Needed: one joint piece a year that ties the two main tubes of a walking robot together.

Take the point on the hip axis midway between the legs as datum, with x to the rear, y sideways and z up.
- A 12 mm tube runs along y at x = 0, z = 34.
- A second 12 mm tube stands upright at x = 19, y = 0, and passes through.
- Hip parts begin 35 mm to each side; stay within 30.
- The sideways tube tries to turn in the piece with up to 9 N m. The upright one loads it with 10.8 N m of bending.
- Both tubes must come out, and the upright one must be adjustable in height, with a hex key only.
- Dry lab, reversing load.

Two slit bores in one block hold both tubes without holes in them. The block is milled from 6061 bar, since a single piece justifies no tooling.

The sideways tube is gripped over 46 mm by two M3 screws, 10 mm above its axis. The slit opens upward and the 4 mm web under the bore is the hinge, so each screw acts with a lever of 18 to 8 mm. At 1 N m a screw pulls 1.67 kN; two of them hold about 0.15 x 2.25 x 3,330 x 0.012 = 13 N m, against 9.

The upright tube sits in a boss at the rear, gripped over the block's full height of 24 mm by two more screws, one above the other. Its bending is taken by the bore's length. Between the two bores 7 mm of metal remain, and 3 mm beside each. Screw heads are sunk. The inside corners at the boss have a radius of 4.5 mm, which an 8 mm cutter can follow.

CAD program (CadQuery, mm):

```python
"""Centre clamp."""

import cadquery as cq

TUBE_D = 12
CROSS_Z = 34
GUIDE_X = 19
SLIT = 1
LEAD_IN = 0.5
CLEAR = {2: 2.4, 3: 3.4, 4: 4.5, 6: 6.6}
HEAD_SINK_D, HEAD_SINK = 6, 3  # counterbore of an M3 socket screw
CLAMP_X, CLAMP_TOP, CLAMP_SCREW_Z = 18, 48, 44
CENTRE_Y, CENTRE_BOTTOM, CENTRE_SCREW_Y, CENTRE_FILLET = 46, 24, 17, 4.5
BOSS_Y, BOSS_END, BOSS_SCREW_X, BOSS_SCREW_Z = 18, 35, 30, (30, 42)
SOCKET_R = 1


def block(x, y, z):
    """A box. Each side is a size about the middle, or (from, to)."""
    spans = [sorted(s) if isinstance(s, tuple) else (-s / 2, s / 2) for s in (x, y, z)]
    size = [b - a for a, b in spans]
    return cq.Workplane("XY").box(*size).translate(tuple(sum(s) / 2 for s in spans))


def pinch(body, plane, points, width):
    """The holes of M3 screws that draw the slit in the middle of a clamp shut."""
    return (
        body.copyWorkplane(cq.Workplane(plane))
        .pushPoints(points)
        .cboreHole(CLEAR[3], HEAD_SINK_D, HEAD_SINK, depth=width / 2)
        .copyWorkplane(cq.Workplane(plane))
        .pushPoints(points)
        .hole(3, width)
    )


CENTRE_SCREWS = [(y, 0) for y in (-CENTRE_SCREW_Y, CENTRE_SCREW_Y)]
BOSS_SCREWS = [(z, 0) for z in BOSS_SCREW_Z]

clamp = block(CLAMP_X, CENTRE_Y, (CENTRE_BOTTOM, CLAMP_TOP)).union(
    block((0, BOSS_END), BOSS_Y, (CENTRE_BOTTOM, CLAMP_TOP))
)
clamp = (
    clamp.edges("|Z")
    .filter(lambda e: abs(e.Center().y) < BOSS_Y and e.Center().x < BOSS_END - 1)
    .fillet(CENTRE_FILLET)
)
clamp = (
    clamp.edges("|Z")
    .filter(lambda e: abs(e.Center().y) > BOSS_Y or e.Center().x > BOSS_END - 1)
    .fillet(SOCKET_R)
)

# the two tube bores, with a lead-in at each mouth
clamp = (
    clamp.copyWorkplane(cq.Workplane("XZ", origin=(0, -CENTRE_Y / 2, CROSS_Z)))
    .hole(TUBE_D)
    .copyWorkplane(cq.Workplane("XY", origin=(GUIDE_X, 0, CLAMP_TOP)))
    .hole(TUBE_D)
)
clamp = (
    clamp.edges("%CIRCLE")
    .filter(lambda e: abs(e.radius() - TUBE_D / 2) < 1e-4)
    .chamfer(LEAD_IN)
)

clamp = pinch(
    clamp,
    cq.Plane(origin=(-CLAMP_X / 2, 0, CLAMP_SCREW_Z), xDir=(0, 1, 0), normal=(-1, 0, 0)),
    CENTRE_SCREWS,
    CLAMP_X,
)
clamp = pinch(
    clamp,
    cq.Plane(origin=(BOSS_SCREW_X, BOSS_Y / 2, 0), xDir=(0, 0, 1), normal=(0, 1, 0)),
    BOSS_SCREWS,
    BOSS_Y,
)

clamp = clamp.cut(block(SLIT, CENTRE_Y, (CROSS_Z, CLAMP_TOP)))
clamp = clamp.cut(block((GUIDE_X, BOSS_END), SLIT, (CENTRE_BOTTOM, CLAMP_TOP)))

result = clamp
```
